This cover keeps snow and fingers out of a scanner's tilt drive on the outside of an upright. Positions count from the tilt axis and outward from the upright's face. The drive needs a radius of 49 mm round the axis, reaches 134 below it and 59 to the rear, and ends 64.5 out. Its base plate reaches 53.1 to the front and top, 67.5 to the rear and 146.5 down; M4 nuts sit in its folded rear edge at heights +30 and -120, and in its bottom edge at 35 ahead and 45 behind, all 13 out. Foam on the front and top edges wants a wall 0.4 mm away. A deck lies 152 below the axis and ends 9 out, with free room below beyond its edge, and 100 mm are free outward. Air inside must breathe as it warms and cools. Three a year.

Five closed sides and a removable cover suggest a folded tray: 1.5 mm 5052-H32, laser-cut, tumbled once folded, and powder-coated.

- **Outline:** 124 x 203 mm outside. It fits over the plate with 0.4 mm at front and top, where the foam seals, and touches the folded edges at the rear and bottom, where the screws draw it tight. Its lower edge is 148 below the axis, 4 mm above the deck.
- **Depth:** 70 mm, which leaves 4 mm inside beyond the drive.
- **Screws:** four 4.5 mm holes, two in the rear wall and two in the bottom wall. The front and top stay plain. The bottom two sit 4 mm beyond the deck's edge, so that they go in from below.
- **Vent:** a 5 mm hole for a membrane plug, low in the outer face near the rear corner, away from the belt.

The folded corners leave narrow seams and reliefs. Sealant closes them, which is cheaper than welding thin sheet.

The model, in CadQuery:

```python
"""Side housing. Its origin is the middle of the outer face, 7 mm behind the tilt axis, 46.5 below it and 70 out from the upright. It is fitted with its x reversed and its open side toward the upright. Its corner seams and reliefs are filled with sealant; drawn open"""

import cadquery as cq

CLEAR = {3: 3.4, 4: 4.5, 5: 5.5, 6: 6.6, 8: 9, 10: 11}  # clearance holes, ISO 273
BEND_R = {1.5: 1.5, 2: 2, 3: 4, 4: 5}  # inside radius by sheet thickness
SIDE_X0, SIDE_X1, SIDE_BOTTOM, SIDE_TOP, SIDE_DEPTH, SIDE_T = -55, 69, -148, 55, 70, 1.5
SIDE_VENT = (60, -140)
SIDE_SCREW_Z = 13
SIDE_REAR_YS = (-120, 30)
SIDE_BOTTOM_XS = (-35, 45)
VENT_D = 5


def channel(plane, span, width, t, depth, r):
    """Sheet bent to a U, span over its walls, with inside radius r, extruded to width about the plane."""
    edge, bend = span / 2, r + t
    return (
        cq.Workplane(plane)
        .moveTo(-edge, depth)
        .lineTo(-edge, bend)
        .tangentArcPoint((-edge + bend, 0), relative=False)
        .lineTo(edge - bend, 0)
        .tangentArcPoint((edge, bend), relative=False)
        .lineTo(edge, depth)
        .lineTo(edge - t, depth)
        .lineTo(edge - t, bend)
        .tangentArcPoint((edge - bend, t), relative=False)
        .lineTo(-edge + bend, t)
        .tangentArcPoint((-edge + t, bend), relative=False)
        .lineTo(-edge + t, depth)
        .close()
        .extrude(width / 2, both=True)
    )


def tray(length, width, t, depth):
    """Sheet on z = 0 with walls folded up at -x, +x, -y and +y, relieved at the corners. The y walls lap the x walls."""
    r = BEND_R[t]
    bend, relief, seam = r + t, max(t / 2, 1), 0.2
    corner = 2 * (bend + relief)
    above_bend = cq.Workplane("XY", origin=(0, 0, bend))
    x_walls = (
        above_bend.pushPoints([(-(length - t) / 2, 0), ((length - t) / 2, 0)])
        .rect(t, width - 2 * (t + seam))
        .extrude(depth - bend)
    )
    y_walls = (
        above_bend.pushPoints([(0, -(width - t) / 2), (0, (width - t) / 2)])
        .rect(length, t)
        .extrude(depth - bend)
    )
    return (
        channel("XZ", length, width - corner, t, depth, r)
        .union(channel("YZ", width, length - corner, t, depth, r))
        .union(x_walls)
        .union(y_walls)
    )


SIDE_L, SIDE_H = SIDE_X1 - SIDE_X0, SIDE_TOP - SIDE_BOTTOM
SIDE_MIDDLE = ((SIDE_X0 + SIDE_X1) / 2, (SIDE_BOTTOM + SIDE_TOP) / 2)

rear_holes = (
    cq.Workplane("YZ")
    .pushPoints([(y - SIDE_MIDDLE[1], SIDE_DEPTH - SIDE_SCREW_Z) for y in SIDE_REAR_YS])
    .circle(CLEAR[4] / 2)
    .extrude(-SIDE_L)
)
bottom_holes = (
    cq.Workplane("XZ")
    .pushPoints([(SIDE_MIDDLE[0] - x, SIDE_DEPTH - SIDE_SCREW_Z) for x in SIDE_BOTTOM_XS])
    .circle(CLEAR[4] / 2)
    .extrude(SIDE_H)
)
vent = (
    cq.Workplane("XY")
    .center(SIDE_MIDDLE[0] - SIDE_VENT[0], SIDE_VENT[1] - SIDE_MIDDLE[1])
    .circle(VENT_D / 2)
    .extrude(SIDE_DEPTH, both=True)
)

result = tray(SIDE_L, SIDE_H, SIDE_T, SIDE_DEPTH).cut(rear_holes).cut(bottom_holes).cut(vent)
```
